The operator's console stands above the machine's table, and this piece holds it there. Below is a block whose top is the datum, z = 0; the console's underside is at z = 457 mm. Both are fixed by two M8 screws along the post's own axis, 15 mm to the left and right of its centre. An oval cable conduit, 23 mm front to back and 11 mm wide, runs up the middle between them.

Worst load: somebody pushes the console backwards with 150 N, up to 650 mm above the datum. The block below is 60 mm wide and 80 mm deep. It would help if small things could be clamped to the post later. Indoors, 20 a year.

Two axial screws with a conduit between them match a standard slotted aluminium profile, 30 x 60 mm: its two cores lie 30 mm apart with a hollow in the middle. At 20 a year, buying profile and sawing it to 457 mm beats welding a post from tube. The 8 mm slots will take clamps later.

The push bends it the weak way, across the 30 mm. The moment is 150 N x 0.65 m = 98 N·m. With the slots taken off, the section modulus is about 4,300 mm³, so the stress is about 23 MPa, low for 6063-T6. At the foot each screw sees about 98,000/15/2 = 3.3 kN.

The cores are therefore tapped M8 to 22 mm at both ends, nearly three diameters in aluminium. The hollow is 26 mm front to back and up to 18 mm wide, and clears the conduit. The post is anodised after tapping.

The part in build123d (millimetres):

```python
"""Post."""

from collections import namedtuple
from functools import cache
from math import radians, tan
from build123d import *

UP = (0, 0, 1)
DOWN = (0, 0, -1)
CUT = Mode.SUBTRACT
PITCH = {3: 0.5, 4: 0.7, 5: 0.8, 6: 1, 8: 1.25, 10: 1.5, 12: 1.75, 16: 2}
DRILL_POINT = 118


def grid(xs, ys):
    return [(x, y) for x in xs for y in ys]


def pair(half, middle=0):
    return (middle - half, middle + half)


def level(z, points):
    return [(x, y, z) for x, y in points]


TABLE_Z = 700
POST_W = 60
POST_D = 30
POST_CORES = grid(pair(15), [0])
POST_FOOT = (60, 80, 20)
CONSOLE_AT, CONSOLE = (320, 510, 1277), (300, 200, 110)
POST_L = CONSOLE_AT[2] - CONSOLE[1] / 2 - TABLE_Z - POST_FOOT[2]
Holes = namedtuple("Holes", "kind d at depth way blind head sunk cone", defaults=(DOWN, False, 0, 0, 0))


def tapped(size, at, depth, way=DOWN, blind=False):
    return Holes("tap", size, at, depth, way, blind)


def pilot(holes):
    """Diameter and full depth of the drill that goes before a tap or a reamer."""
    if holes.kind == "tap":
        return round(holes.d - PITCH[holes.d] + 0.01, 1), holes.depth + 3 * PITCH[holes.d] * holes.blind
    if holes.kind == "ream":
        return round(holes.d - (0.2 if holes.d < 13 else 0.5), 1), holes.depth + 2 * holes.blind
    return holes.d, holes.depth


POST_HOLES = {"foot": tapped(8, level(0, POST_CORES), 22, UP), "console": tapped(8, level(POST_L, POST_CORES), 22)}


def boss(d, length, at=(0, 0, 0), way=UP, mode=Mode.ADD, to=None):
    """A cylinder, or a cone that ends at the diameter 'to'."""
    with Locations(Plane(origin=at, z_dir=way)):
        if to is None:
            Cylinder(d / 2, length, align=(Align.CENTER, Align.CENTER, Align.MIN), mode=mode)
        else:
            Cone(d / 2, to / 2, length, align=(Align.CENTER, Align.CENTER, Align.MIN), mode=mode)


def drill(*groups):
    for holes in groups:
        core, reach = pilot(holes)
        for at in holes.at:
            boss(holes.d, holes.depth, at, holes.way, CUT)
            if holes.sunk:
                boss(holes.head, holes.sunk, at, holes.way, CUT)
            if holes.cone:
                boss(holes.cone, holes.cone / 2, at, holes.way, CUT, to=0)
            if holes.blind:
                boss(core, reach, at, holes.way, CUT)
                boss(core, core / 2 / tan(radians(DRILL_POINT / 2)), Vector(at) + Vector(holes.way) * reach, holes.way, CUT, to=0)


@cache
def make_post():
    with BuildPart() as piece:
        with BuildSketch():
            RectangleRounded(POST_W, POST_D, 2)
            for x, _ in POST_CORES:
                with Locations(*[Pos(x, 0) * Rot(0, 0, a) for a in (0, 180, 90 if x < 0 else -90)]):
                    Polygon((4, 16), (-4, 16), (-4, 13), (-8, 13), (-8, 10.5), (-3.5, 6), (3.5, 6), (8, 10.5), (8, 13), (4, 13), align=None, mode=CUT)
            with Locations(*POST_CORES):
                Circle(pilot(POST_HOLES["foot"])[0] / 2, mode=CUT)
            Polygon((5, 13), (-5, 13), (-5, 9.5), (-9, 5), (-9, -5), (-5, -9.5), (-5, -13), (5, -13), (5, -9.5), (9, -5), (9, 5), (5, 9.5), align=None, mode=CUT)  # cable way
        extrude(amount=POST_L)
        drill(*POST_HOLES.values())
    return piece.part


result = make_post()
```
